The half of a toy robot's arm that faces the body. It joins the arm to the shoulder and helps to hold a separate hand. Datum: shoulder axis, seam x = 0, body toward −x, z up.

- Shoulder hub: end face 14.3 mm across at x −16, with an 8 mm square key 4 mm long entering the arm. A 2.6 × 8 mm tapping screw goes into it from inside the arm.
- Outer half: screw bosses, 5.4 mm, at z −28 and −66, reaching 1 mm past the seam; lips 1.3 mm high along both edges from z −84 to −10, 0.85 to 1.6 mm under the skin.
- Seam half-widths: 15.2 at z 0, 14 at z −63, 9.3 at z −94.
- Hand: tab 8 × 2.4 mm centred on the seam, crossed at z −87.5 by the outer half's 2.8 mm pin, which ends at x −2.3.
- A 15 N sideways push 130 mm below the axis.
- No screw heads on the visible outer side. 100,000 a year.

The push makes 15 × 0.13 = 2 N m at the shoulder. Levering on the hub's edge, 7 mm from the centre, it pulls the screw with about 280 N. The 1.6 mm floor under its head spans the key's pocket and bends close to what ABS bears, so this needs a push test.

A conical pad, 22 mm across at its face, reaches out to the hub. In it a square pocket with 0.2 mm of play takes the key, so the key turns the arm and the screw only clamps.

The two seam screws are driven from this side, down wells 5.6 mm wide that hide against the body. Each well begins as a socket for the other half's boss, and rebates 1.5 mm deep take its lips, so the thin edges stay flush. At the wrist there is half a slot for the tab and a blind 3 mm hole that steadies the pin's end. The shell is 1.8 mm thick, and all of this draws in one direction from the mould.

The part in FreeCAD (millimetres):

```python
"""Left arm inner."""

import math
import FreeCAD as App
import Part
from FreeCAD import Vector

WALL = 1.8
SKIN_DRAFT, RIB_DRAFT = 2.0, 0.6
FIT = 0.2  # play between mouldings that sit in one another
CLEAR_D, BOSS_D = 2.9, 5.4
WELL_D, WELL_OUT_D, WELL_FLOOR, SPIGOT = 5.6, 8.2, 1.6, 1.0  # each boss enters the end of its screw well
LIP_H, LIP_DEPTHS, LIP_PLAY = 1.3, (0.85, 1.6), 0.08  # stepped lip in a seam: its height, and how far its faces lie under the skin
UPPER_ARM = ((-77, -8.5, 12, -12.5, 12.5, 2.4), (-63, -10.5, 14, -14, 14, 2.4), (-51, -9.3, 12.3, -12.5, 13, 2.4), (-43, -9.3, 12, -12.5, 13, 2.4),
             (-33, -11.5, 13, -14.5, 14.5, 2.5), (-22, -13.3, 13.5, -15.3, 15.3, 2.7), (-11, -14, 13.8, -15.3, 15.3, 3.2), (0, -14, 14, -15.2, 15.2, 3.6),
             (8, -14, 13, -13, 13, 3.6), (12.5, -13.5, 10, -8.7, 8.7, 3.4), (14.6, -12.5, 5.5, -4.5, 4.5, 3))
LEFT_ARM = ((-94, -6.3, 8, -9.3, 9.3, 2.4), (-86, -6.3, 8.2, -9.6, 9.6, 2.4), *UPPER_ARM)
CAP_Z, ELBOW_RINGS, CUFF_Z, BICEPS_RIBS = -13, (-51.5, -47), (-92.5, -85.5), (-34.5, -31.5, -28.5, -25.5, -22.5)
ARM_SCREWS, ARM_PAD_D, ARM_PAD_X = (-28, -66), 22, -16
ARM_LIPS = ((-1, -84, -10), (1, -84, -10))
HUB_KEY = 8
HUB_KEY_L = 4
WRIST_Z, WRIST_PEG_Z, WRIST_HOLE_D, WRIST_TAB = -94.2, -87.5, 3, (8, 2.4)  # tab
X = Vector(1, 0, 0)
Z = Vector(0, 0, 1)


def tan(angle):
    return math.tan(math.radians(angle))


def running(steps):
    """Running total of the steps, from 0."""
    totals = [0]
    for step in steps:
        totals.append(totals[-1] + step)
    return totals


def bisect(values, s):
    """How many of the rising values are not above s."""
    return sum(v <= s for v in values)


def prism(half, z0, z1, start, end, draft):
    """A rectangle, half wide each way in y, drawn out along x from start to end, narrowing by the draft."""
    length = abs(end - start)
    inset = length * tan(draft)
    solid = Part.makeWedge(-half, 0, z0, z0 + inset, -half + inset, half, length, z1, z1 - inset, half - inset)
    solid.rotate(Vector(0, 0, 0), Z, 90 if end < start else -90)
    solid.translate(X * start)
    return solid


def block(x0, x1, y0, y1, z0, z1):
    return Part.makeBox(x1 - x0, y1 - y0, z1 - z0, Vector(x0, y0, z0))


def peg(at, way, d, length, draft=0):
    """A round post or hole from a point, narrowing by the draft (widening, if that is negative)."""
    if draft:
        return Part.makeCone(d / 2, d / 2 - length * tan(draft), length, at, way)
    return Part.makeCylinder(d / 2, length, at, way)


def well_wall(at, way, reach):
    return peg(at, way, WELL_OUT_D, reach, -RIB_DRAFT)


def well(at, way, reach=60, hole=CLEAR_D):
    """Socket for the boss, hole for the shank, and the well that the driver goes down."""
    return [peg(at - way * 0.1, way, BOSS_D + FIT, SPIGOT + 0.1), peg(at, way, hole, SPIGOT + WELL_FLOOR + 1),
            peg(at + way * (SPIGOT + WELL_FLOOR), way, WELL_D, reach, -RIB_DRAFT)]


def row_steps(rows):
    return [math.hypot(b[0] - a[0], max(abs(v - u) for u, v in zip(a[1:5], b[1:5]))) for a, b in zip(rows, rows[1:])]


def fine_rows(rows, count=400):
    """Rows at small even steps, on curves that pass through the given rows and never overshoot them."""
    steps = row_steps(rows)
    rates = [[(v - u) / h for u, v in zip(a, b)] for a, b, h in zip(rows, rows[1:], steps)]
    slopes = [rates[0], *([2 * p * q / (p + q) if p * q > 0 else 0 for p, q in zip(a, b)] for a, b in zip(rates, rates[1:])), rates[-1]]
    starts, out = running(steps), []
    for i in range(count + 1):
        s = starts[-1] * i / count
        k = min(bisect(starts, s) - 1, len(steps) - 1)
        t, h = (s - starts[k]) / steps[k], steps[k]
        out.append([(1 + 2 * t) * (1 - t) ** 2 * a + t * (1 - t) ** 2 * h * p + t * t * (3 - 2 * t) * b + t * t * (t - 1) * h * q
                    for a, b, p, q in zip(rows[k], rows[k + 1], slopes[k], slopes[k + 1])])
    return out


FINE = fine_rows(LEFT_ARM)


def row_at(z, wall=0):
    """The row at a height, for the surface that lies wall inside the skin (outside it, if negative)."""
    k = min(max(bisect([r[0] for r in FINE], z), 1), len(FINE) - 1)
    t = min(max((z - FINE[k - 1][0]) / (FINE[k][0] - FINE[k - 1][0]), 0), 1)
    here = [z, *(a + (b - a) * t for a, b in zip(FINE[k - 1][1:], FINE[k][1:]))]
    near = [(r, math.copysign(math.sqrt(wall ** 2 - (r[0] - z) ** 2), wall)) for r in (*FINE, here) if abs(r[0] - z) <= abs(wall)]
    pick = min if wall > 0 else max
    return [z, *(s * pick(s * r[i] - rise for r, rise in near) for i, s in zip((1, 2, 3, 4), (-1, 1, -1, 1))), here[5]]


def clamped_spline(points, start, end):
    """A cubic spline through points at even parameters, with the given derivatives at its ends."""
    n = len(points) - 1
    factors, slopes = [0], [start]
    for i in range(1, n):
        factors.append(1 / (4 - factors[-1]))
        slopes.append(((points[i + 1] - points[i - 1]) * 3 - slopes[-1]) * factors[-1])
    slopes.append(end)
    for i in range(n - 1, 0, -1):
        slopes[i] = slopes[i] - slopes[i + 1] * factors[i]
    poles = [points[0], points[0] + start * (1 / 3)]
    for i in range(1, n):
        poles.append(points[i] * 2 - points[i + 1] + (slopes[i] * 2 + slopes[i + 1]) * (1 / 3))
    poles += [points[n] - end * (1 / 3), points[n]]
    curve = Part.BSplineCurve()
    curve.buildFromPolesMultsKnots(poles, [4] + [1] * (n - 1) + [4], [float(i) for i in range(n + 1)], False, 3)
    return curve.toShape()


def section(row, lean, shear, below):
    """Half a rounded section, leaning in from the seam and carried on below it."""
    middle, half, high = (row[3] + row[4]) / 2, (row[4] - row[3]) / 2, abs(row[1])
    lean = min(lean, 0.5 * half / high)
    turns = [k * math.pi / 400 for k in range(1, 400)]
    rises = [math.sin(t) ** (2 / row[5]) * high for t in turns]
    fine = [(half + lean * below, -below), *(((half - lean * h) * math.copysign(abs(math.cos(t)) ** (2 / row[5]), math.cos(t)), h)
                                             for t, h in zip(turns, rises)), (-half - lean * below, -below)]
    fine = [Vector(-h, middle + u, shear * h + row[0]) for u, h in fine]
    run = running((b - a).Length for a, b in zip(fine, fine[1:]))
    points = [fine[0]]
    for k in range(1, 16):
        s = run[-1] * k / 16
        i = bisect(run, s) - 1
        points.append(fine[i] + (fine[i + 1] - fine[i]) * ((s - run[i]) / (run[i + 1] - run[i])))
    points.append(fine[-1])
    ways = [Vector(-way, -lean, shear * way).normalize() * (run[-1] / 16) for way in (1, -1)]
    arch = clamped_spline(points, *ways)
    return Part.Wire([arch, Part.makeLine(points[-1], points[0])])


def skin(wall=0.0):
    """The inner half of the arm, or of the room wall inside it. Both ends have draft."""
    reach = 0.85 * wall if wall < 0 else wall
    low, high = LEFT_ARM[0][0] + reach, LEFT_ARM[-1][0] - reach
    fine = [row_at(low + (high - low) * (1 - math.cos(k * math.pi / 240)) / 2, wall) for k in range(241)]
    run = running(row_steps(fine))
    count, wires = min(max(round(run[-1] / 4.5), 12), 36), []
    for i in range(count + 1):
        s = run[-1] * i / count
        k = min(bisect(run, s), len(run) - 1)
        row = [a + (b - a) * (s - run[k - 1]) / (run[k] - run[k - 1]) for a, b in zip(fine[k - 1], fine[k])]
        shear = tan(1.5) * (1 - 2 * (row[0] - low) / (high - low))
        wires.append(section(row, tan(SKIN_DRAFT), shear, 1.0 + 0.2 * wall))
    return Part.makeLoft(wires, True, False, False, 8)


def rebate(edge, z0, z1):
    """Step in the wall along one edge of the seam, for the other half's lip."""
    z0, z1 = z0 - 0.3, z1 + 0.3
    count, column = round((z1 - z0) / 4), 3 + (edge > 0)
    heights = [z0 + (z1 - z0) * k / count for k in range(count + 1)]
    lines, curves = [], []
    for depth in (LIP_DEPTHS[0] - LIP_PLAY, WALL + 0.5):
        points = [Vector(0.5, row_at(z, depth)[column], z) for z in heights]
        curve = Part.BSplineCurve()
        curve.interpolate(points)
        lines.append(points)
        curves.append(curve.toShape())
    a, b = lines
    strip = Part.Wire([curves[0], Part.makeLine(a[-1], b[-1]), curves[1], Part.makeLine(b[0], a[0])])
    return Part.Face(strip).extrude(X * -(0.5 + LIP_H + FIT))


def band(z0, z1):
    """Room for a raised band right round a half, with draft on its edges."""
    return prism(30, z0, z1, 0.5, -40, 0.7)


def near_seam(z0, z1, x):
    return block(-x, 0.5, -25, -5, z0, z1)


def hub_pocket():
    half = (HUB_KEY + FIT) / 2
    return prism(half, -half, half, ARM_PAD_X - 1, ARM_PAD_X + HUB_KEY_L, RIB_DRAFT)


def wrist_slot():
    w, t = WRIST_TAB
    return block(-(t + FIT) / 2, 0.5, -(w + FIT) / 2, (w + FIT) / 2, WRIST_Z - 1, WRIST_Z + 3)


out = -X
screws = [Vector(0, 0, z) for z in ARM_SCREWS]
pad = Vector(ARM_PAD_X, 0, 0)
t = WRIST_TAB[1] + FIT

# the cap's edge rises a little toward the armpit
cap = Part.Face(Part.makePolygon([Vector(0.5, -30, CAP_Z - 0.3), Vector(-25, -30, CAP_Z + 0.3), Vector(-25, -30, 30),
                                  Vector(0.5, -30, 30), Vector(0.5, -30, CAP_Z - 0.3)])).extrude(Vector(0, 60, 0))
low = [cap, band(*CUFF_Z), *(near_seam(z, z + 1.3, 3) for z in (-77, -74.5, -72))]
high = [*(band(z, z + 3.4) for z in ELBOW_RINGS), *(near_seam(z - 1, z + 1, 3.4) for z in BICEPS_RIBS)]

# the skin with its raised trim, up to the seam
shell = skin()
for height, areas in ((0.8, low), (1.5, high)):
    raised = skin(-height)
    shell = shell.multiFuse([s for area in areas for s in raised.common(area).Solids])
shell = shell.cut(block(0, 100, -200, 200, -200, 400))
shell = shell.fuse(peg(pad, X, ARM_PAD_D, 3.3, -10)).removeSplitter()

# hollowed round its bosses
inside = [*(well_wall(p, out, 20) for p in screws), peg(pad + X * (HUB_KEY_L + WELL_FLOOR), out, 13.8, 4),
          peg(Vector(-t / 2, 0, WRIST_PEG_Z), out, 5.4, 10, -RIB_DRAFT)]
room = skin(WALL)
for solid in inside:
    room = room.cut(solid)
shell = shell.cut(room)

for lip in ARM_LIPS:
    shell = shell.cut(rebate(*lip))

cuts = [*(c for p in screws for c in well(p, out)), hub_pocket(), peg(pad, X, CLEAR_D, 8),
        wrist_slot(), peg(Vector(0, 0, WRIST_PEG_Z), out, WRIST_HOLE_D, 4.4)]
for solid in cuts:
    shell = shell.cut(solid)

result = shell
Part.show(result)
```
